Through the moving table of a slider, 64 mm long, runs a channel 25 mm wide in which a thin steel band arches upward with about 1 N; this plate closes the channel from above and keeps the band down. The table offers a ledge on each side, 1.5 mm below its top, in an undercut groove 28 mm wide at the ledge and 26.2 mm at the top, open at both ends until end pieces shut it. A slide tape, 24 x 60 mm, is stuck underneath, the workpiece lies flat on the table's top, and the plate has to come out lengthwise for greasing. We need 5,000 a year.

Nothing but 1 N pushes on this plate, so the groove can hold it without screws. It is a bevelled strip of 6063-T6, sawn to length, tumbled and anodised: 27.6 mm wide at the foot, 26 mm at the top and 1.3 mm thick. The foot rests 1.3 mm on each ledge beside the channel.

With 0.2 mm of play at each side it slides out by hand. Resting on the ledges it lies 0.2 mm below the table's top, so the workpiece bears on the table. The band can raise it about 0.3 mm, until the bevels meet the groove; it then stands 0.1 mm proud, and a workpiece presses it back against that 1 N. I accept that for a cover without fasteners.

The length is 63.6 mm, so that a saw's tolerance never leaves it sticking out and holding off an end piece.

The part in FreeCAD (millimetres):

```python
"""Table cover. x = 0 is the middle of the table's length, and z = 0 the slider's base, 48 mm below the table's top."""

import FreeCAD as App
import Part
from FreeCAD import Vector

table_length = 64
table_top = 48
cover_thick = 1.3
cover_seat = 1.5
cover_width = 26
cover_foot = 27.6
insert_length = table_length - 0.4  # the sawn cover never stands proud of the table's ends


def symmetric(half):
    return [*half, *[(-u, *rest) for u, *rest in reversed(half)]]


def cover_corners():
    return symmetric([(cover_foot / 2, table_top - cover_seat), (cover_width / 2, table_top - cover_seat + cover_thick)])


points = [Vector(-insert_length / 2, y, z) for y, z in cover_corners()]
profile = Part.Face(Part.makePolygon([*points, points[0]]))
cover = profile.extrude(Vector(insert_length, 0, 0))

result = cover
Part.show(result)
```
